Housing of a small 12 V fan motor. Heights run from its open rim; angles start at the lead entry.
- Outside: 76.2 ±0.3 mm, smooth, as a cap slides over it. The motor's front ends at 91.6.
- Ball bearing 22 × 7 at 82.6 to 89.6, pushed in from inside. The shaft passes through.
- Two arc magnets, outer radius 36.05, 42 high, centred at 49, at 90° and 270°. The housing returns their flux, 0.6 mWb a pole.
- Two M4 bolts at radius 29.5, 0° and 180°, with 4.4 square necks; heads seat at 83.1; 600 N each.
- End plate 2 thick, flush with the rim, with ears 23 wide at 0°/180° and 10 wide at 90°/270°.
- Lead entry 17.6 wide, 12 high, just above the plate at 0°.
- 3 mm rivets: bearing retainer at radius 19, 0°/180°; magnet keepers through the side at 49, 0°/180°, flush outside.
- Cooling air passes from the brushes (90°/270°) to the front.
- 100,000 a year; the press can't hold bearing fits.

The bearing and the magnets must share an axis, so one piece holds both: a cup deep-drawn from 2 mm DC01 with the bearing pocket in its closed end. Mild steel draws well and carries flux. The 2 mm wall works at 0.3 mWb/(2 × 81 mm), about 1.9 T, and at more where the lead entry cuts into it. That is nearly saturated, but a thicker wall would take room from the magnets.

Inside radii are 2 mm or more, at least one sheet thickness, so that the draw doesn't tear. The pocket is drawn at 21.8 mm and bored to 22.03, and 8 to 12 µm of zinc brings it into H7.

All openings are cut after drawing, so they aren't pulled out of shape. Among them are:
- 4.6 mm square holes that stop the bolts turning
- four 13 mm front vents
- two 24 × 9 side vents above the brushes
- countersinks that keep the side rivets flush

The rim's notches give the ears 0.4 mm of play. The one at 0° steps in to 18 mm and runs 14.4 mm deep for the lead entry.

The part in OpenSCAD (millimetres):

```openscad
// Can. z starts at the back of the end plate's bearing boss, so the open rim lies at z = 10: take 10 off z for heights from the rim.

$fn = 96;

CAN_D = 76.2; MOTOR_L = 101.6; SHEET = 2; CAN_CORNER = 4;
BEARING_D = 22;
BEARING_W = 7;
POCKET_D = 21.8; POCKET_HOLE = 16; POCKET_CORNER = 2; FRONT_POCKET = 8.5; REAR_POCKET = 10; // as drawn in the press
SEAT_D = BEARING_D + 0.03; // the zinc closes it to the middle of H7; bored, not sized in the die
EARS = [[0, 23], [90, 10], [180, 23], [270, 10]];
EAR_PLAY = 0.4;
BOLT_R = 29.5;
NECK_HOLE = 4.6;
RIVET_HOLE = 3.1;
COUNTERSINK = 5.4;
FRONT_VENT_D = 13;
FRONT_VENT_R = 24;
SIDE_VENT = [24, 9, 4];
SIDE_VENT_Z = 29.5;
RETAINER_SPAN = 19;
BORE_R = CAN_D / 2 - SHEET;
PLATE_Z = SHEET + REAR_POCKET;
RIM_Z = PLATE_Z - SHEET;
FRONT_Z = MOTOR_L - SHEET - FRONT_POCKET;
BOLTS = [[BOLT_R, 0], [-BOLT_R, 0]];
RETAINER_RIVETS = [[RETAINER_SPAN, 0], [-RETAINER_SPAN, 0]];
CORE_Z = 43;
LAMINATIONS = 64;
LAMINATION_T = 0.5;
CORE_H = LAMINATIONS * LAMINATION_T;
CORE_MID = CORE_Z + CORE_H / 2;
BLOCK_W = 17.6;
BLOCK_H = 12;

NOTCHES = concat(
    [[0, BLOCK_W, SHEET + BLOCK_H + EAR_PLAY]],
    [for (ear = EARS) [ear[0], ear[1], SHEET]]
); // angle, width of what sits in it, depth

CORNER_STEPS = 12; // facets in each rounded corner of the section
eps = 0.01;

// Arc of radius r in the square corner p, from the side of a to the side of b.
function corner_arc(p, a, b, r) =
    let (u = (a - p) / norm(a - p), v = (b - p) / norm(b - p))
    [for (i = [0 : CORNER_STEPS])
        let (t = 90 * i / CORNER_STEPS)
        p + r * (u + v) - r * (v * cos(t) + u * sin(t))];

// Outline through square corners, each given as [x, y, radius].
function rounded(corners) =
    let (n = len(corners), pts = [for (c = corners) [c[0], c[1]]])
    [for (i = [0 : n - 1])
        each corners[i][2] > 0
            ? corner_arc(pts[i], pts[(i + n - 1) % n], pts[(i + 1) % n], corners[i][2])
            : [pts[i]]];

// Half section of the can: sheet with a bearing pocket in its front.
module can_section() {
    r = POCKET_D / 2;
    floor_z = MOTOR_L - SHEET;
    polygon(rounded([
        [r, FRONT_Z, POCKET_CORNER + SHEET],
        [r, floor_z, POCKET_CORNER],
        [0, floor_z, 0],
        [0, MOTOR_L, 0],
        [r + SHEET, MOTOR_L, POCKET_CORNER + SHEET],
        [r + SHEET, FRONT_Z + SHEET, POCKET_CORNER],
        [CAN_D / 2, FRONT_Z + SHEET, CAN_CORNER + SHEET],
        [CAN_D / 2, RIM_Z, 0],
        [BORE_R, RIM_Z, 0],
        [BORE_R, FRONT_Z, CAN_CORNER]
    ]));
}

module shell() {
    rotate_extrude($fn = 144)
        difference() {
            can_section();
            // hole in the pocket's floor
            translate([0, MOTOR_L])
                square([POCKET_HOLE, 2 * SHEET + 2 * eps], center = true);
            // bearing seat
            translate([-SEAT_D / 2, MOTOR_L - SHEET - BEARING_W])
                square([SEAT_D, BEARING_W]);
        }
}

module rounded_rect(w, h, r) {
    offset(r = r)
        square([w - 2 * r, h - 2 * r], center = true);
}

module front_holes() {
    translate([0, 0, FRONT_Z])
        linear_extrude(height = 4 * SHEET, center = true) {
            for (p = RETAINER_RIVETS)
                translate(p)
                    circle(d = RIVET_HOLE);

            for (angle = [45 : 90 : 315])
                rotate(angle)
                    translate([FRONT_VENT_R, 0])
                        circle(d = FRONT_VENT_D);

            // square holes keep the bolts from turning
            for (p = BOLTS)
                translate(p)
                    rounded_rect(NECK_HOLE, NECK_HOLE, 0.4);
        }
}

// cooling air enters over the brushes
module side_vents() {
    translate([0, 0, SIDE_VENT_Z])
        rotate([90, 0, 0])
            linear_extrude(height = 2 * CAN_D, center = true)
                rounded_rect(SIDE_VENT[0], SIDE_VENT[1], SIDE_VENT[2]);
}

// Countersunk hole, down from z = 0.
module rivet_hole() {
    translate([0, 0, -2 * SHEET])
        cylinder(h = 2 * SHEET + eps, d = RIVET_HOLE);
    translate([0, 0, -COUNTERSINK / 2])
        cylinder(h = COUNTERSINK / 2 + eps, r1 = 0, r2 = COUNTERSINK / 2 + eps);
}

module can() {
    difference() {
        shell();
        front_holes();
        side_vents();

        for (side = [1, -1])
            translate([side * CAN_D / 2, 0, CORE_MID])
                rotate([0, side * 90, 0])
                    rivet_hole();

        for (notch = NOTCHES)
            rotate(notch[0])
                translate([BORE_R, 0, RIM_Z])
                    cube([4 * SHEET, notch[1] + EAR_PLAY, 2 * notch[2]], center = true);
    }
}

can();
```
